The electrics of a filling machine are fitted to a removable back panel in their cabinet. Design the panel.

From the centre of the cabinet's back:
- four M6 tapped bosses, 20 mm across and 15 high, stand at 180 mm to each side and 185 mm up and down. They are welded on, so expect up to 1 mm of error;
- the panel goes in through the door frame, an opening of 414 x 484 mm;
- the main switch, 20 mm below centre and well in front of the panel, reaches in from the right wall to 175 mm from centre. It can be fitted after the panel;
- the panel carries two DIN rails, 370 mm long, 90 mm above and below centre, each held by two M4 screws 350 mm apart.

Rails and devices weigh about 2 kg. Nobody can reach behind the panel once it's in. The inside of the cabinet stays dry, and the panel should conduct to earth. 25 a year.

Two kilograms on four bosses asks little, so 2 mm sheet will do. The cabinet is dry inside, and galvanised DX51D conducts without paint to scrape off.

The panel is 390 x 400 mm. It passes the 414 x 484 frame without tilting and still has 15 mm of metal outside each boss's centre. Its right edge, 195 mm from centre, would catch the main switch by 20 mm, so the switch is fitted after the panel and comes out before it. The corners have a 5 mm radius.

The boss holes are 8 mm for M6 screws, which takes up the 1 mm of welding error; washers cover them. The rails' screws can't have loose nuts behind, so four 5.4 mm holes take M4 clinch nuts, pressed in from the back before the panel is fitted. The outline is laser-cut, but these four holes are drilled, since a clinch nut holds only in a round and close hole.

CAD program (CadQuery, mm):

```python
"""Mounting panel."""

import cadquery as cq


def grid(xs, ys):
    return [(x, y) for x in xs for y in ys]


def both(size, about=0):
    return (about - size / 2, about + size / 2)


CAB_T = 2
PANEL_W, PANEL_H, PANEL_HOLES = 390, 400, grid(both(360), both(370))
CLINCH_D = 5.4
DIN_YS = (-90, 90)
DIN_HOLE_XS = both(350)

panel = (
    cq.Workplane("XY")
    .rect(PANEL_W, PANEL_H)
    .extrude(CAB_T)
    .edges("|Z")
    .fillet(5)
)
panel = panel.cut(
    cq.Workplane("XY").pushPoints(PANEL_HOLES).circle(8 / 2).extrude(CAB_T)
)
panel = panel.cut(
    cq.Workplane("XY")
    .pushPoints(grid(DIN_HOLE_XS, DIN_YS))
    .circle(CLINCH_D / 2)
    .extrude(CAB_T)
)

result = panel
```
